- Last piece of a robot arm: it carries the tool, a small circuit board and two connectors. 60 a year.
- Datum: the last joint's line and axis; heights positive toward the joint.
- Joint: a 62 mm spigot reaches to −5. It has eight radial M3 threads at height 0 and a 3 mm dowel at 0°. A rubber band covers screws and keyway; it lies on a step 73 mm across, from −3.7 to 3.7.
- Tool: ISO 9409-1-50-4-M6, its face at −32.
- Board: 42 mm across, on two M2 screws 17 mm from the axis. Its converter sheds 1.3 W through a soft pad to the floor beneath.
- Connectors: an M8 × 1 panel socket and a push button, from the side, with collars 10.4 mm across and 6.5 high that mustn't stand out.
- Load: 3 kg held, 90 N for a moment; joint torque 28 N m at peak.
- Workshop dust; tools are changed often.

Nearly every face is round about one axis, so it is turned from 6061-T6; notches, keyway, holes and ports follow on the mill. Anodising guards the tool face.

- Tool side: a 63 mm pilot 4 mm high, a 31.5 mm recess 6 deep, four M6 threads 7.5 deep and a 6 mm dowel hole.
- Floor: 13 mm thick round the recess. The M6 drillings go about 12 mm deep, so they stay closed to the board's room. The solid floor also spreads the converter's heat.
- Board's room: 52 mm across, so the 42 mm board has 5 mm all round for wires.
- Ports: the side wall is 11.5 mm thick. A counterbore 11 mm across and 7 deep hides the collars and leaves 4.5 mm for the M8 × 1 thread.
- Joint side: a 62 mm socket with a 5.5 mm wall under the band. The screw heads are sunk in notches that leave 2.3 mm beneath them, so that they draw the thin wall onto the spigot.

The model, in CadQuery:

```python
"""Tool flange."""

import math
import cadquery as cq

LAND = (-3.7, 3.7)  # the step that a rubber band lies on
BAND = 1.5
BRANCH_R, SOCKET, SEAT, FLOOR = 38, 7, 4.7, -5
RADIAL, SCREW = 8, 3
PIN = (3, 8)
KEYWAY_FLOOR = -3
NOTCH_CORNER = 3  # of the notch for a radial screw's head
FIT = 0.02
EDGE = 0.4  # lead-in chamfers
TOOL_R, TOOL_END, TOOL_FACE, TOOL_ROOM = 37.5, -28, -32, (26, -19)
TOOL_PORTS, TOOL_PORT_Z = (180, 237), -13.5
PORT_WELL = (11, 7)
TOOL_POST_R = 17
PITCH = {2: 0.4, 3: 0.5, 4: 0.7, 5: 0.8, 6: 1, 8: 1.25, 10: 1.5}
CLEAR = {2: 2.4, 3: 3.4, 4: 4.5, 5: 5.5, 6: 6.6, 8: 9}
SCREW_HEAD = {2: (3.8, 1.5), 3: (5.5, 2.5), 4: (7, 3), 5: (8.5, 4), 6: (10, 5), 8: (13, 6)}  # ISO 4762: across, key
UP, DOWN = (0, 0, 1), (0, 0, -1)


def tan(degrees):
    return math.tan(math.radians(degrees))


def polar(r, degrees, z=0.0):
    return cq.Vector(r * math.cos(math.radians(degrees)), r * math.sin(math.radians(degrees)), z)


def around(count):
    """Evenly spaced angles, straddling the x axis."""
    return [180 / count + 360 * k / count for k in range(count)]


def eased(points):
    """An outline in which each corner that has a third number is chamfered by it."""
    out = []
    for k, (a, b, *chamfer_size) in enumerate(points):
        for other in (points[k - 1], points[(k + 1) % len(points)]) if chamfer_size else ():
            share = chamfer_size[0] / math.dist((a, b), other[:2])
            out.append((a + (other[0] - a) * share, b + (other[1] - b) * share))
        if not chamfer_size:
            out.append((a, b))
    return out


def turned(points):
    """A round piece from its half section (radius, z)."""
    return cq.Workplane("XZ").polyline(eased(points)).close().revolve(360, (0, 0, 0), (0, 1, 0))


def drilling(at, along, *steps):
    """A stepped hole of (diameter, depth) with a drill point at its end."""
    points, start = [(0, 0)], 0
    for d, depth in steps:
        points += [(d / 2, start), (d / 2, depth)]
        start = depth
    points.append((0, start + steps[-1][0] / 2 / tan(59)))
    place = cq.Plane(origin=at, normal=along).location
    return cq.Workplane(obj=turned(points).val().moved(place))


def tapped(at, along, size, depth):
    lead = PITCH[size]
    return drilling(at, along, (size, depth), (round(size - lead + 0.01, 1), depth + 3 * lead))


def tapped_through(at, along, size, thickness, lead, counter):
    return drilling(at, along, counter, (size, thickness + 2 * lead), (round(size - lead + 0.01, 1), thickness + 3.6 * lead))


def clearance(at, along, size, thickness):
    return drilling(at, along, (CLEAR[size], thickness + 0.5))


def dowelled(at, along, d, depth):
    return drilling(at, along, (d, depth), (d - 0.2, depth + 0.6))


# Pilot 63 h8 and recess 31.5 H7 of ISO 9409-1-50-4-M6.
outline = [
    (0, TOOL_FACE + 6),
    (15.75, TOOL_FACE + 6),
    (15.75, TOOL_FACE, EDGE),
    (31.49, TOOL_FACE, EDGE),
    (31.49, TOOL_END),
    (TOOL_R, TOOL_END, 1.5),
    (TOOL_R, LAND[0]),
    # the band's step round the socket
    (BRANCH_R - BAND, LAND[0]),
    (BRANCH_R - BAND, LAND[1], EDGE),
    # the bore that takes the joint's spigot, from its mouth down
    (BRANCH_R - SOCKET, LAND[1], EDGE),
    (BRANCH_R - SOCKET, FLOOR),
    (TOOL_ROOM[0], FLOOR),
    TOOL_ROOM,
    (0, TOOL_ROOM[1]),
]
piece = turned(outline)

# Room for the heads of the radial screws, and the keyway with its lead-in; all lie under the band.
notch_width = SCREW_HEAD[SCREW][0] + 2 * NOTCH_CORNER + 0.5
notch = (
    cq.Workplane("XY")
    .box(8, notch_width, LAND[1] - LAND[0] + 1, centered=(True, True, False))
    .edges("|Z")
    .fillet(NOTCH_CORNER)
    .translate((BRANCH_R - SEAT + 4, 0, LAND[0]))
)
for a in around(RADIAL):
    piece = piece.cut(notch.rotate((0, 0, 0), (0, 0, 1), a))

half, top = PIN[0] / 2 + FIT, LAND[1] + 1
flank = [(half, KEYWAY_FLOOR), (half, LAND[1] - EDGE), (half + EDGE + 1, top)]
keyway = (
    cq.Workplane("YZ")
    .workplane(offset=BRANCH_R - SOCKET - 1)
    .polyline(flank + [(-y, z) for y, z in flank[::-1]])
    .close()
    .extrude(SOCKET + 1)
)
piece = piece.cut(keyway)

holes = [tapped(polar(25, a, TOOL_FACE), UP, 6, 7.5) for a in around(4)]
holes += [dowelled(polar(25, 0, TOOL_FACE), UP, 6, 7)]
holes += [tapped(polar(TOOL_POST_R, a, TOOL_ROOM[1]), DOWN, 2, 4) for a in (90, 270)]
holes += [
    tapped_through(polar(TOOL_R, a, TOOL_PORT_Z), -polar(1, a), 8, TOOL_R - TOOL_ROOM[0], 1, PORT_WELL)
    for a in TOOL_PORTS
]
holes += [clearance(polar(BRANCH_R - SEAT, a), -polar(1, a), SCREW, SOCKET - SEAT) for a in around(RADIAL)]
for hole in holes:
    piece = piece.cut(hole)

result = piece
```
